Four of these columns hold a robot's upper deck 52 mm above its lower deck, across a gap through which a lidar looks out all round, 142 mm from the nearest column, so whatever a column hides is lost to navigation. Both decks are 3 mm thick with 6.6 mm holes; below the lower deck, in line, stands another column with an M6 thread 15 mm deep, and an M6 x 16 screw comes down through the upper deck. A knock on the figure above puts 480 N of pull or push on one column, indoors, and 600 are needed a year.

The column should be slim, strong in tension and quick to fit. I make it from 13 mm hexagon bar: a spanner holds it anywhere, and at 15 mm across its corners it hides about 6° of the lidar's view at 142 mm.

One end carries a turned M6 stud, 13 mm long. It passes the 3 mm deck and leaves 10 mm in the column below, so one piece clamps the lower deck and carries on the load path without a separate screw. The stud's run-out groove is 2 mm long and lies inside the deck's thickness, so the shoulder seats fully. The groove is 4.5 mm across, the weakest section: 480 N / 15.9 mm² = 30 MPa.

The other end has an M6 thread 15 mm deep, for the 13 mm of screw that pass the upper deck. Free-cutting steel suits the turning and threading, and zinc plating keeps it from rusting indoors.

The part in build123d (millimetres):

```python
"""Upper post. Its stud points up in its own coordinates."""

from build123d import *

COARSE = {3: 0.5, 4: 0.7, 5: 0.8, 6: 1, 8: 1.25}  # pitches, ISO 261
DECK_T = 3
LIDAR_DECK_Z = 127
UPPER_DECK_Z = 182
LIDAR_DECK_TOP = LIDAR_DECK_Z + DECK_T
POST_AF = 13
POST_STUD = 13
POST_THREAD = 15


def turned(*profile):
    """A solid of revolution about z from its (radius, z) corners."""
    return Solid.revolve(Face(Wire.make_polygon([(r, 0, z) for r, z in profile])), 360, Axis.Z)


def blind_thread(plane, d, depth):
    """A tapped hole sunk from a plane: the thread, and the core hole beyond."""
    core = (d - COARSE[d]) / 2
    floor = -depth - 3 * COARSE[d]
    return plane * turned((0, 0), (d / 2, 0), (d / 2, -depth), (core, -depth), (core, floor), (0, floor - 0.6 * core))


def stud(d, length):
    """The profile of a threaded end that rises from z = 0, with its run-out groove and chamfer."""
    root, relief = d / 2 - 0.75 * COARSE[d], 2
    return (root, 0), (root, relief), (d / 2, relief), (d / 2, length - 0.8), (d / 2 - 0.8, length), (0, length)


length = UPPER_DECK_Z - LIDAR_DECK_TOP
with BuildPart() as post:
    with BuildSketch():
        RegularPolygon(POST_AF / 2, 6, major_radius=False)
    extrude(amount=-length)
    add(turned((0, 0), *stud(6, POST_STUD)))
    add(blind_thread(Plane.XY.offset(-length).reverse(), 6, POST_THREAD), mode=Mode.SUBTRACT)

result = post.part
```
